In a robot's elbow, a reducer turns the forearm, while separate ball bearings carry the forearm's weight. This part passes the torque from one to the other.

- The reducer's output is a flat face 26 mm across with four M3 threads on an 18 mm circle. A loose ring 25 mm across clamps the part there.
- The forearm's seat is a ring-shaped face at the same nominal height, in a recess of 69 mm diameter; its inner edge is at 58.6 mm. It has four M2.5 threads on a 64 mm circle. Both sets lie at 45°.
- The two faces may differ in height by 0.25 mm. That error must not load the bearings by more than 100 N.
- Torque 2 N m in use, 2.7 N m at peak, both ways, without play.
- A cable bush 8 mm in diameter passes through the centre.
- 400 a year.

The torque path must be stiff in turning yet give way along the axis. A thin flat disc does both: in shear it is rigid, in bending it is soft. A coupling with teeth or pins would add play.

The disc is 68.6 mm across and 0.3 mm thick, cut by laser from hard 301 strip. The free span runs from the clamp ring's edge, at 12.5 mm radius, to the seat's inner edge at 29.3 mm. At the clamp's edge, peak torque gives a shear stress of 2,700 / (2π × 12.5² × 0.3) = 9 MPa. A height error of 0.25 mm should press on the bearings with some tens of newtons; that is an estimate, to be tested.

Stiffness along the axis grows with the cube of the thickness, so a 0.6 mm disc would push eight times as hard.

Holes are plain: 8.4 mm for the bush, four of 3.4 mm and four of 2.9 mm.

The model, in build123d:

```python
"""Elbow plate. A diaphragm: stiff in turning, and soft along the axis, so that the reducer and the bearings need not agree in height."""

import math
from build123d import *

CLEAR = {2.5: 2.9, 3: 3.4, 4: 4.5, 5: 5.5}  # ISO 273 clearance holes
PIVOT_D = 69
FLEX_T = 0.3
RIM_SCREW_R = 32
OUTPUT_SCREW_R = 9
ADD = Mode.ADD
CUT = Mode.SUBTRACT
ORIGIN = [(0, 0)]
AXES = {"x": (Plane.YZ, Vector(1, 0, 0)), "y": (Plane.XZ, Vector(0, 1, 0)), "z": (Plane.XY, Vector(0, 0, 1))}


def ring_of(radius, count, first=0):
    return [(radius * math.cos(a), radius * math.sin(a)) for a in (math.radians(first + 360 * k / count) for k in range(count))]


def outline(corners):
    """A polygon; a third number rounds that corner."""
    points = [c[:2] for c in corners]
    turning = sum(a[0] * b[1] - a[1] * b[0] for a, b in zip(points, points[1:] + points[:1]))
    with BuildSketch() as sketch:
        Polygon(*(points if turning > 0 else points[::-1]), align=None)
        for a, b, radius in (c for c in corners if len(c) > 2 and c[2]):
            fillet(sketch.vertices().sort_by_distance((a, b, 0))[0], radius)
    return sketch.sketch


def facing(spots, level, axis="z", way=1):
    """Places whose z points along the axis, or against it."""
    plane, along = AXES[axis]
    return [Plane(plane.from_local_coords((a, b, 0)) + along * level, plane.x_dir, along * way).location for a, b in spots]


def turned(profile, spots=ORIGIN, level=0, axis="z", way=1, mode=ADD):
    """A profile of (radius, height) revolved at each spot."""
    solid = Solid.revolve((Plane.XZ * outline(profile)).faces()[0], 360, Axis.Z)
    add([solid.moved(place) for place in facing(spots, level, axis, way)], mode=mode)


def rod(d, start, end, spots=ORIGIN, axis="z", mode=ADD, draft=0, bore=0):
    length = abs(end - start)
    far = d / 2 - length * math.tan(math.radians(draft))
    turned([(bore / 2, 0), (d / 2, 0), (far, length), (bore / 2, length)], spots, start, axis, math.copysign(1, end - start), mode)


def hole(d, start, end, spots=ORIGIN, axis="z", sink=0, counter=None, draft=0):
    """A hole from the face at start; sink: the mouth of a 90 degree cone; counter: (diameter, depth)."""
    length = abs(end - start)
    mouth = [(sink / 2, 0), (d / 2, (sink - d) / 2)] if sink else [(counter[0] / 2, 0), (counter[0] / 2, counter[1]), (d / 2, counter[1])] if counter else [(d / 2, 0)]
    turned([(0, 0), *mouth, (d / 2 - length * math.tan(math.radians(draft)), length), (0, length)], spots, start, axis, math.copysign(1, end - start), CUT)


with BuildPart() as plate:
    rod(PIVOT_D - 0.4, 0, FLEX_T)
    for d, spots in ((8.4, ORIGIN), (CLEAR[3], ring_of(OUTPUT_SCREW_R, 4, 45)), (CLEAR[2.5], ring_of(RIM_SCREW_R, 4, 45))):
        hole(d, 0, FLEX_T, spots)

result = plate.part
```
